Four hundred of these driven wheels a year go onto small classroom robots, each turned by up to 0.034 N m. Measured outward from the wheel's inner face, a hexagonal driver 8.5 mm across its flats passes through and grips a hub 7.4 mm long between its head and its catches; centring ribs near the head reach 8.68 mm across. The tyre is an O-ring of 55 x 3.5 mm, to be stretched to a bore of 58 mm so that it stands 65 mm across. Screw heads on the motor lie 2.7 mm inboard of the inner face. Children may knock the rim sideways with 15 N at a radius of 27 mm.

The sideways knock sets the spokes. There are four, 8 mm wide, flat on the inner face and tapering from 5.8 mm thick at the hub to 2 mm near the rim. If one spoke takes the whole 15 N, the stress stays at about 9 MPa or less along its length.

The flat face lies on the printer's bed. The rim then comes out round, and the spokes bend along their layers. PLA is stiff enough and prints cleanly.

The rim is 63 mm across and 6.8 mm wide. Its groove has sloping flanks and touches the O-ring's cord on both sides and at the bottom; 1.8 mm of rim remains beneath. The hexagonal hole is 8.6 mm across: 0.1 mm of play for the driver, and 0.08 mm of interference on its ribs, which centre the wheel.

The part in CadQuery (millimetres):

```python
"""Wheel. Origin on the axis, in the flat inner face."""

import math
import cadquery as cq

LEAD_IN = 0.4  # chamfer at the outer mouth of the rim's bore
TYRE_D, TYRE_CORD = 65, 3.5
RIM_D, RIM_BORE, RIM_W = 63, 54.4, 6.8
GROOVE_FLANK = 54  # degrees from the axis
SPOKES, SPOKE_W, WINDOW_D, WINDOW_R = 4, 8, 48, 2.5
HUB_D, HUB_W, CONE_W, WEB_T = 12, 7.4, 5.8, 2
INSERT_AF = 8.6

rim, root, mid = RIM_D / 2, TYRE_D / 2 - TYRE_CORD, RIM_W / 2
flank = math.radians(GROOVE_FLANK)
floor = TYRE_CORD / 2 * math.tan(flank / 2)  # half widths of a groove that touches the cord three times
mouth = floor + (rim - root) / math.tan(flank)

wheel = (
    cq.Workplane("XZ")
    .polyline([
        (0, 0), (rim - 0.3, 0), (rim, 0.3), (rim, mid - mouth), (root, mid - floor), (root, mid + floor), (rim, mid + mouth),
        (rim, RIM_W - 0.3), (rim - 0.3, RIM_W), (RIM_BORE / 2 + LEAD_IN, RIM_W), (RIM_BORE / 2, RIM_W - LEAD_IN), (RIM_BORE / 2, WEB_T),
        (WINDOW_D / 2 + 1, WEB_T), (HUB_D / 2, CONE_W), (HUB_D / 2, HUB_W), (0, HUB_W),
    ])
    .close()
    .revolve(360, (0, 0, 0), (0, 1, 0))
)

windows = (
    cq.Sketch()
    .circle(WINDOW_D / 2)
    .parray(WINDOW_D / 2, 0, 360, SPOKES)
    .rect(WINDOW_D, SPOKE_W, mode="s")
    .reset()
    .vertices()
    .fillet(WINDOW_R)
    .reset()
)

result = (
    wheel
    .cut(cq.Workplane("XY").placeSketch(windows).extrude(HUB_W))
    .cut(cq.Workplane("XY").polygon(6, INSERT_AF / math.cos(math.pi / 6)).extrude(HUB_W))
    .faces(">Z").edges("%LINE").chamfer(0.3)
)
```
